A housing of thin sheets surrounds the shoulder of a robot arm. This part is its end wall on the side away from the arm. It carries the sheets and no arm load.

Origin: centre of the turntable's top, z up. The wall's outer face is at x = -42. The turntable has 4.5 mm holes at x = -38, y = ±54, for screws from below. Five 2 mm sheets lie on the wall's edges; their inside is 136 wide and 126 high, with 30 mm bevels at the top corners. Their screw holes are at x = -38: z = 12, 48 and 84 on each side, 9.2 either way from each bevel's middle, and y = ±26 on top.

Through this wall a fitter must drive six M6 cap screws on a 54 mm circle round z = 82, and reach the cables that rise from the turntable's centre. A removable cover will close the way in. It works outdoors. We need 20 a year.

Everything here is flat, so the wall is cut by laser from 8 mm 6061-T6 and then tapped. The thickness comes from the edges. M4 threads for the turntable go 11 mm up into the bottom edge, and twelve M3 threads go 8 mm into the others, each with at least 2 mm of metal beside it.

The opening is an upright slot 70 mm wide and 102 mm high. Its upper end is a half circle of 35 mm radius round z = 82. The six screw heads reach out to 32 mm, so a straight driver gets to each with 3 mm to spare. The slot runs down to z = 15, where a hand can guide the cables.

That leaves 33 mm of wall at each side and 9 mm over the top. Eight M3 threads round the slot take the cover.

CAD program (FreeCAD, mm):

```python
"""Shoulder cheek."""

import math
import FreeCAD as App
import Part
from FreeCAD import Vector


def row(count, pitch, middle=0):
    return [middle + (k - (count - 1) / 2) * pitch for k in range(count)]


SIDES = (-1, 1)
SHOULDER_H = 82
TOWER_X0, TOWER_HALF, TOWER_H, TOWER_BEVEL, TOWER_CHEEK_T = -42, 68, 126, 30, 8  # the housing of screwed plates round the shoulder
TOWER_FEET = [(TOWER_X0 + TOWER_CHEEK_T / 2, y) for y in row(2, 108)]
HATCH_PLATE_SCREWS = [(s * y, z) for y, z in ((50, 20), (50, 54), (50, 88), (30, 112)) for s in SIDES]


def drill(shape, d, points, start, end, axis="z"):
    """Holes along an axis; points hold the other two coordinates."""
    k = "xyz".index(axis)
    way = Vector(*[int(i == k) for i in range(3)])
    return shape.cut([Part.makeCylinder(d / 2, end - start, Vector(*p[:k], start, *p[k:]), way) for p in points])


def bevelled(half, low, high, bevel):
    return [(half, low), (half, high - bevel), (half - bevel, high), (bevel - half, high), (-half, high - bevel), (-half, low)]


TOWER_OUTLINE = bevelled(TOWER_HALF, 0, TOWER_H, TOWER_BEVEL)
TOWER_EDGES = list(zip(TOWER_OUTLINE, TOWER_OUTLINE[1:]))


def tower_screws(a, b):
    span = math.dist(a, b) - 24
    count = 2 + (span > 60)
    return row(count, span / (count - 1))


def tower_wall(x, thickness):
    """An end of the housing, tapped along its edges for the plates."""
    points = [Vector(x, y, z) for y, z in TOWER_OUTLINE]
    wall = Part.Face(Part.makePolygon(points + points[:1])).extrude(Vector(thickness, 0, 0))
    holes = []
    for a, b in TOWER_EDGES:
        start, end = Vector(x + thickness / 2, *a), Vector(x + thickness / 2, *b)
        along = (end - start).normalize()
        outward = Vector(0, along.z, -along.y)
        for at in tower_screws(a, b):
            middle = (start + end) * 0.5 + along * at
            holes.append(Part.makeCylinder(3 / 2, 16, middle - outward * 8, outward))
    return wall.cut(holes)


def slot(x, z, separation, width, thickness):
    """An upright slot through a wall square to x."""
    r, low, high = width / 2, z - separation / 2, z + separation / 2
    outline = Part.Wire([
        Part.LineSegment(Vector(x, r, low), Vector(x, r, high)).toShape(),
        Part.Arc(Vector(x, r, high), Vector(x, 0, high + r), Vector(x, -r, high)).toShape(),
        Part.LineSegment(Vector(x, -r, high), Vector(x, -r, low)).toShape(),
        Part.Arc(Vector(x, -r, low), Vector(x, 0, low - r), Vector(x, r, low)).toShape(),
    ])
    return Part.Face(outline).extrude(Vector(thickness, 0, 0))


piece = tower_wall(TOWER_X0, TOWER_CHEEK_T)
# the shoulder's screws are driven through this window
piece = piece.cut(slot(TOWER_X0, SHOULDER_H - 16, 32, 70, TOWER_CHEEK_T))
piece = drill(piece, 3, HATCH_PLATE_SCREWS, TOWER_X0, TOWER_X0 + TOWER_CHEEK_T, "x")
piece = drill(piece, 4, TOWER_FEET, 0, 11)

result = piece
Part.show(result)
```
